Four planets share the output torque of a robot's shoulder gearbox. Design one of them.
- Teeth: module 0.8, 20°. It meshes with a fixed ring of 100 teeth and a sun of 24, on a pin 24.8 from the gear's axis. The sun's teeth are 0.016 thinner than half the pitch.
- It turns on two drawn-cup needle bearings, each 16 outside and 10 long, pressed into it.
- Between the thrust washers there is 22 of room.
- The output delivers 280 N m either way, which is 1.41 kN at each mesh.
- There may be no play toward the ring. The ring's wall is thin and yields to a tooth that is 0.01 too thick.
- Greased for life. 2400 a year.

Ring and sun settle the tooth count: (100 − 24)/2 = 38. The width of 21.8 leaves 0.1 of end play on each side and takes both needle bearings, with 0.8 between them.

The tooth load is 1410/(21.8 × 0.8) = 81 MPa, or about 210 MPa at the root with a form factor near 0.38. It reverses at every turn, because ring and sun push on opposite flanks. I use carburised 16MnCr5, hard on the flanks and tough at the root. The teeth are hobbed, hardened and ground.

They are ground 0.01 thicker than the ring's gaps. The ring yields by that much, so the planet runs without play and nobody has to set it. The sun would not yield, but its gaps are 0.016 wider than half the pitch, which leaves 0.006 of play there.

The bore is 15.985, which grips the thin bearing cups and makes them round. About 6 mm of steel remains between bore and tooth root.

The part in CadQuery (millimetres):

```python
"""Output planet."""

import math
import cadquery as cq

CUP_PRESS = 0.015
MODULE, RING_TEETH = 0.8, 100
PINCH = 0.01
OUTPUT_SUN_TEETH = 24
OUTPUT_PLANET_TEETH = (RING_TEETH - OUTPUT_SUN_TEETH) // 2
OUTPUT_NEEDLE = 16
OUTPUT_WIDTH = 21.8


def polar(radius, angle):
    return radius * math.cos(math.radians(angle)), radius * math.sin(math.radians(angle))


def tooth_flank(teeth, tip, root, thinner):
    """(radius, half the tooth's angle) along a 20 degree involute, from the root to the tip."""
    base = MODULE * teeth / 2 * math.cos(math.radians(20))
    involute = lambda r: math.tan(a := math.acos(min(base / r, 1))) - a
    half = lambda r: math.degrees((math.pi / 2 - thinner / MODULE) / teeth + involute(MODULE * teeth / 2) - involute(r))
    return [(r, half(r)) for r in (root, (root + tip) / 2, tip)]


def gear_outline(teeth, thinner, addendum=1.0, dedendum=1.25):
    """A spur gear's outline, with a tooth on +X."""
    flank = tooth_flank(teeth, MODULE * (teeth / 2 + addendum), MODULE * (teeth / 2 - dedendum), thinner)
    (root, foot), (mid, waist), (tip, land) = flank
    outline = cq.Workplane("XY").moveTo(*polar(root, -foot))
    for middle in (360 / teeth * k for k in range(teeth)):
        outline = (
            outline
            .threePointArc(polar(mid, middle - waist), polar(tip, middle - land))
            .threePointArc(polar(tip, middle), polar(tip, middle + land))
            .threePointArc(polar(mid, middle + waist), polar(root, middle + foot))
            .threePointArc(polar(root, middle + 180 / teeth), polar(root, middle + 360 / teeth - foot))
        )
    return outline.close()


OUTPUT_PLANET_FORM = dict(teeth=OUTPUT_PLANET_TEETH, thinner=-PINCH)
form = OUTPUT_PLANET_FORM
width = OUTPUT_WIDTH
bore = OUTPUT_NEEDLE

planet = (
    gear_outline(**form)
    .extrude(width)
    .faces(">Z")
    .workplane(origin=(0, 0, 0))
    .hole(bore - CUP_PRESS)
)

result = planet
```
